A suction tool has three parallel 30 mm square bars under a deck, 220 mm apart, with a sprung cup near each end. The bars need a tie some way below them, so that they stay parallel when a carton is swung sideways with about 100 N. Six spacer sleeves, 10 mm across, hang from the bars 50 mm to each side of the tool's centre line, and their lower ends form one plane for this part. Measured from the centre line, the cups' springs and collars begin at 145 mm and move up and down. Every gram hangs at the end of a 2 m arm. Twelve a year; dry indoor use.

Weight at the end of a long arm matters more here than strength, so I make a flat frame instead of a full plate. It is 278 × 456 mm, cut from 4 mm 6061. Two large windows leave strips 14 mm wide along the sides and 16 mm wide across, one under each bar. The frame weighs about 0.26 kg, where the full plate would weigh 1.4 kg.

Six 5.5 mm holes in the cross strips let one M5 screw at each sleeve clamp brace, sleeve and bar together. The long sides end 139 mm from the centre line, 6 mm short of the moving collars.

Rounded window corners of 12 mm keep the narrow strips from cracking where they meet. The laser cuts outline, windows and holes in one go, and anodising finishes it.

CAD program (CadQuery, mm):

```python
"""Cup brace."""

import cadquery as cq

CUP_X = 155
CUP_PITCH = 220
DECK_SCREW_X = 50
BRACE_T = 4
CLEARANCE = {3: 3.4, 4: 4.5, 5: 5.5, 6: 6.6, 8: 9, 10: 11}

windows = (
    cq.Workplane("XY")
    .pushPoints([(0, -CUP_PITCH / 2), (0, CUP_PITCH / 2)])
    .box(2 * (CUP_X - 30), CUP_PITCH - 16, BRACE_T, centered=(True, True, False))
    .edges("|Z")
    .fillet(12)
)

result = (
    cq.Workplane("XY")
    .box(2 * (CUP_X - 16), 2 * (CUP_PITCH + 8), BRACE_T, centered=(True, True, False))
    .edges("|Z")
    .fillet(24)
    .cut(windows)
    .faces(">Z")
    .workplane(origin=(0, 0, 0))
    .rarray(2 * DECK_SCREW_X, CUP_PITCH, 2, 3)
    .hole(CLEARANCE[5])
)
```
